On each side of a spraying drone, a member joins the front and rear legs and carries half of the tank. Design that member; we need 600 a year.

Datum: in the plane of the tank's level underside, midway between its two M6 bolts on that side. x runs fore and aft, y outward. The bolts are at x ±64, y 0. The legs are aluminium tubes, 22 mm outside; their axes cross the plane at x ±230.6, y 35.3. Going down, each leans 20.2° away from the middle in x and 16.6° outward.

The tank's side wall runs down 12 mm inboard of the bolts. Tank, liquid and batteries weigh about 31 kg, shared by four bolts, and landings reach 2 g. Chemicals drip on it, and mass counts.

At 2 g each bolt brings about 150 N. If the legs gave no restraint at all, the bending at a bolt would be 150 N × 170 mm = 25.5 N m.

I use 6061-T6 tube, 18 mm outside with a 1.5 mm wall. At the section weakened by the 6.6 mm bolt hole that is about 160 MPa, below yield even with free ends. The radius of 9 mm fits the 12 mm beside the tank.

The legs stand further out than the bolts, so the tube runs straight under the tank and bends outward by about 31° near each end, on a 50 mm radius. That gives the tank a straight seat, and one bent piece needs no joints between. The ends are hollowed to the leg's 22 mm round for welding. The tube is bent soft and the welded frame is then aged, which restores much of the strength at the welds. Powder coat follows.

The part in CadQuery (millimetres):

```python
"""Brace, drawn in the drone's frame: the brief's datum lies at (0, 176, -280), and the tube's axis runs 9 mm below it."""

from math import cos, radians
import cadquery as cq

ARMS = 6
ARM_PITCH = 360 / ARMS
ARM_Z = 565
CLEAR = {3: 3.4, 4: 4.5, 5: 5.5, 6: 6.6}
ARM_BOLT_R = 163
LEG_D = 22
LEG_TOP = (ARM_BOLT_R * cos(radians(ARM_PITCH / 2)), 139, -37.5)
SHOE_T = 10
LEG_FOOT = (328, 290, LEG_D / 2 + SHOE_T - ARM_Z)
BRACE_D, BRACE_Y, BRACE_Z, BRACE_KNEE_X, BRACE_BEND_R, BRACE_SHORT = 18, 176, -289, 170, 50, 7
BRACE_WALL = 1.5
GROOVE_X = 64


def rod(d, start, end):
    start, end = cq.Vector(*start), cq.Vector(*end)
    axis = end - start
    return cq.Workplane(obj=cq.Solid.makeCylinder(d / 2, axis.Length, start, axis))


def leg_point(z):
    """The front left leg's centre line at a height."""
    top, foot = cq.Vector(*LEG_TOP), cq.Vector(*LEG_FOOT)
    return top + (foot - top) * ((z - top.z) / (foot.z - top.z))


def fore_and_aft(points):
    return [*points, *[cq.Vector(-p.x, p.y, p.z) for p in reversed(points)]]


BRACE_KNEE = cq.Vector(BRACE_KNEE_X, BRACE_Y, BRACE_Z)
BRACE_END = leg_point(BRACE_Z) + (BRACE_KNEE - leg_point(BRACE_Z)).normalized() * BRACE_SHORT
BRACE_PATH = fore_and_aft([BRACE_END, BRACE_KNEE])


def bent_tube(points, d, wall, radius):
    path = cq.Wire.makePolygon(points).fillet(radius)
    return (
        cq.Workplane(cq.Plane(origin=points[0], normal=points[1] - points[0]))
        .circle(d / 2)
        .circle(d / 2 - wall)
        .sweep(path)
    )


tube = bent_tube(BRACE_PATH, BRACE_D, BRACE_WALL, BRACE_BEND_R)
leg = rod(LEG_D, LEG_TOP, LEG_FOOT)
holes = (
    cq.Workplane("XY", origin=(0, BRACE_Y, BRACE_Z))
    .pushPoints([(GROOVE_X, 0), (-GROOVE_X, 0)])
    .circle(CLEAR[6] / 2)
    .extrude((BRACE_D + 2) / 2, both=True)
)

result = tube.cut(leg).cut(leg.mirror("YZ")).cut(holes)
```
